If a robot's lift overruns upward, a rubber-like buffer of 100 mm diameter on the rising mast must hit a fixed stop on the trolley. The stop mounts on the vertical face of a 20 mm aluminium plate. The buffer's axis is vertical, 65.5 mm in front of that face, and the blow comes from below with about 35 kN at its peak. Above the striking face there are 75 mm of free height before the next bracket. The mast's rack passes 50 mm to one side of the buffer's axis, starting 113 mm in front of the plate. Eight stops a year, for a dusty hall.

The blow acts 65.5 mm out from the plate, so the stop sees 35 kN of shear and 2.3 kN m of moment. A solid block takes both without welds. I saw it from 6061-T6 flat bar: 110 mm out from the plate, 80 wide and 70 high. That leaves 5 mm under the bracket above and 10 beside the rack.

Shear goes into two 12 mm dowels, 17.5 kN or 155 MPa each, so the screws don't have to hold by friction. The moment pulls the lower edge off the plate. Three of the four M12 threads therefore sit in a row 21 mm below the middle, 56 mm from the upper edge on which the block pivots. They share 41 kN, under 14 kN each.

The fourth thread sits between the dowels. The dowel holes are reamed 0.03 mm under size, so the pins stay in the block.

The model, in CadQuery:

```python
"""Lift stop. The mast's buffer strikes it from below: the dowels take the shear, the lower row of screws the moment."""

import cadquery as cq


def row(count, pitch):
    return [(k - (count - 1) / 2) * pitch for k in range(count)]


def grid(xs, ys):
    return [(x, y) for x in xs for y in ys]


PIN_PRESS = 0.03
LIFT_STOP = (110, 80, 70)
LIFT_DOWEL = (12, 40)
LIFT_STOP_SCREWS, LIFT_STOP_DOWELS = grid(row(3, 26), [-21]) + [(0, 19)], grid(row(2, 52), [19])

result = (
    cq.Workplane("YZ")
    .rect(LIFT_STOP[1], LIFT_STOP[2])
    .extrude(LIFT_STOP[0])
    .pushPoints(LIFT_STOP_SCREWS)
    .circle(12 / 2)
    .cutBlind(32)
    .pushPoints(LIFT_STOP_DOWELS)
    .circle((LIFT_DOWEL[0] - PIN_PRESS) / 2)
    .cutBlind(24)
)
```
